- Job: close a small well on top of a post, through which a pull cord is threaded during assembly. It stays shut afterwards.
- Datum: the rear edge of the post's flat top, on its centre line.
- The post is ABS; its top is 23 long and 6 wide.
- The well runs from 7 to 21 mm and is 2.8 wide, narrowing slightly downward.
- A wire stands in a 2.2 mm hole at 2.5 mm, then passes over the well with 4 mm of room above the post.
- The cord turns inside the well, well below its mouth.
- Outside water at 1 m depth presses on it with 0.01 MPa; carried at -30 °C.
- 8,000 a year.

Water presses this lid onto its seat with only 14 × 2.8 × 0.01 = 0.4 N, so the joint has to be tight rather than strong. ABS matches the post and takes the same cement.

The flange is 17 × 5.6 mm. That gives a cemented land of 1.5 mm at the ends and 1.4 mm along the sides, keeps inside the post's 6 mm width, and ends 2 mm short of the wire. At 1.2 mm thick it stays far below the wire passing over it.

A plug of 13.8 × 2.6 mm underneath centres the lid with 0.1 mm a side. It is only 0.8 deep, which leaves the cord its room. The mould parts under the flange, and both steps have 1° of draft.

CAD program (CadQuery, mm):

```python
"""Well lid. The origin is the middle of the well's mouth, level with the post's top and 14 mm ahead of its rear edge; z points up."""

import cadquery as cq

DRAFT = 1
POST_T = 6
WELL_L = 14
WELL_W = 2.8
LID_T, LID_RIM, LID_PLUG = 1.2, 1.5, 0.8  # closes the well
GLUE_GAP = 0.2  # across a bonded seat

outline = cq.Sketch().rect(WELL_L + 2 * LID_RIM, POST_T - 0.4).vertices().fillet(0.8)
lid = cq.Workplane("XY").placeSketch(outline).extrude(LID_T, taper=DRAFT)

plug = (
    cq.Workplane("XY")
    .rect(WELL_L - GLUE_GAP, WELL_W - GLUE_GAP)
    .extrude(-LID_PLUG, taper=DRAFT)
)

result = lid.union(plug)
```
